- Holds an electromagnet's core on a feeder's pedestal and lets the fitter set the air gap.
- Datum: the pedestal's top, and the plane of the core's back.
- Core: its back is flat for 25 mm each side of the middle, then chamfered at 45 degrees. It stands from 7 to 37 mm above the pedestal. It is a stack of level sheets, and the joint must reach across them.
- Pedestal: two M10 bolts 33 mm apart, 20 mm behind the core's back, with 25 mm washers. Setting range 1.5 mm each way, fore and aft.
- Load: 650 N forwards, 22 mm above the pedestal, pulsing 120 times a second.
- Room: 65 mm wide, 40 mm back from the core and 40 mm high, under a cord.
- Indoors, oil mist. It also leads heat to the pedestal, and is earthed through the core.
- Quantity: 3,000 a year.

An upright against the core's back can be welded across the sheets, and a foot reaches the bolts: an angle. Stock 31.75 x 4.76 mm mild steel angle is sawn, then drilled and edged in one set-up, and painted, all but the upright's back and ends, which stay bare for the weld.

The pull bends the upright most where it meets the foot: 650 N x 17.2 mm on a section 53 x 4.76 mm is 56 MPa. As the pull pulses without end, the test is fatigue, not the yield point of 235 MPa: the 1 mm root raises the stress about 1.6 times, to some 90 MPa, and rolled mild steel bears pulses from nothing to about 150 MPa for good.

At 53 mm long, each end stands 1.5 mm past the core's flat back, which leaves a groove for a weld bead. The upright ends 5.25 mm below the core's top, so each bead is carried on up the edge of the core's flat back to the top sheet.

The washers settle the choice against bent plate. With the bolt shifted 1.5 mm they need 14.0 mm of flat seat toward the upright. Angle ordered with a nearly sharp root, 1 mm in radius, leaves 14.2 mm; common hot-rolled angle, with 3 to 5 mm there, would not do. Plate of this thickness bent to a 5 mm inside radius would leave about 10 mm.

The 14 mm holes give M10 bolts 2 mm each way. The toes are rounded to 2 mm.

CAD program (build123d, mm):

```python
"""Bracket."""

from build123d import *

ANGLE_LEG, ANGLE_T, ANGLE_L, TOE_R = 31.75, 4.76, 53, 2
ROOT_R = 1  # the root is left as the stock comes, nearly sharp
BOLT_HOLE, BOLT_PITCH, BOLT_GAUGE = 14, 33, 20  # the gauge counts from the heel

with BuildPart() as bracket:
    with BuildSketch(Plane.XZ) as section:
        Rectangle(ANGLE_LEG, ANGLE_T, align=Align.MIN)
        Rectangle(ANGLE_T, ANGLE_LEG, align=Align.MIN)
        root, *toes = sorted((corner for corner in section.vertices() if min(corner.X, corner.Y) > 1), key=lambda corner: corner.X + corner.Y)
        fillet(toes, TOE_R)
        fillet(root, ROOT_R)
    extrude(amount=ANGLE_L / 2, both=True)
    with Locations((BOLT_GAUGE, 0)), GridLocations(0, BOLT_PITCH, 1, 2):
        Hole(BOLT_HOLE / 2)

result = bracket.part
```
